At the bottom of a rover's steering pivot, an M5 cap screw (head 8.5 across, 5 high) comes up from below and must clamp the inner ring of a ball bearing, 5 mm bore and 8.5 across the ring, without touching the outer ring that turns around it. This part sits between head and ring and guides the screw in a plastic support 7 mm thick, whose top is 2 mm below the bearing; frame and prints vary in height, so it must be able to slide 1.5 mm either way. It carries 260 N sideways when a wheel drops off a kerb, works outdoors close to the floor, where every millimetre of clearance counts, and is needed six times a year.

The bush has to slide in plastic, pass on the screw's clamping force and resist rust, so it is turned from 303 stainless, which cuts easily.

It is 12 mm across. When it sits 1.5 mm high, 5.5 mm of it is left in the support, and 260 N gives 260 / (12 × 5.5) = 3.9 MPa on the plastic. The whole length is 9 mm: the support's thickness and the 2 mm gap.

At the top, a nose 8 mm across and 0.5 high meets the inner ring only; the full diameter would rub on the outer ring. From below, a cup 9 mm wide and 4 deep takes the screw's head, so just 1 mm of it stands out toward the floor. That leaves a solid 5 mm between head and bearing. The bore is 5.2 mm for the M5. The fillet under the screw's head can be 5.7 mm across; it would ride on a sharp edge in the cup's floor and keep the head from sitting flat. So that edge has a 0.3 mm chamfer, which opens it to 5.8 mm.

The model, in build123d:

```python
"""Kingpin bush. It rides on the kingpin's head, and its nose bears on the lower inner ring"""

from build123d import *

LOWER_T = 7
SPACER_D = 8
SPACER_BORE = 5.2
RING_NOSE = 0.5
BUSH_D, BUSH_FLOOR, BUSH_CUP, FORK_GAP = 12, 5, 9, 2
BUSH_L = LOWER_T + FORK_GAP
CUT = Mode.SUBTRACT


def disc(d, z0, z1, mode=Mode.ADD):
    """A cylinder along Z between two heights, in the part that is being built."""
    with Locations((0, 0, (z0 + z1) / 2)):
        Cylinder(d / 2, abs(z1 - z0), mode=mode)


with BuildPart() as bush:
    disc(BUSH_D, 0, BUSH_L - RING_NOSE)
    chamfer(bush.edges().group_by(Axis.Z)[-1], 0.5)
    disc(SPACER_D, 0, BUSH_L)
    disc(BUSH_CUP, 0, BUSH_L - BUSH_FLOOR, CUT)
    disc(SPACER_BORE, 0, BUSH_L, CUT)
    chamfer(bush.edges().filter_by(GeomType.CIRCLE).group_by(SortBy.RADIUS)[0].sort_by(Axis.Z)[0], 0.3)  # clears the fillet under the screw's head

result = bush.part
```
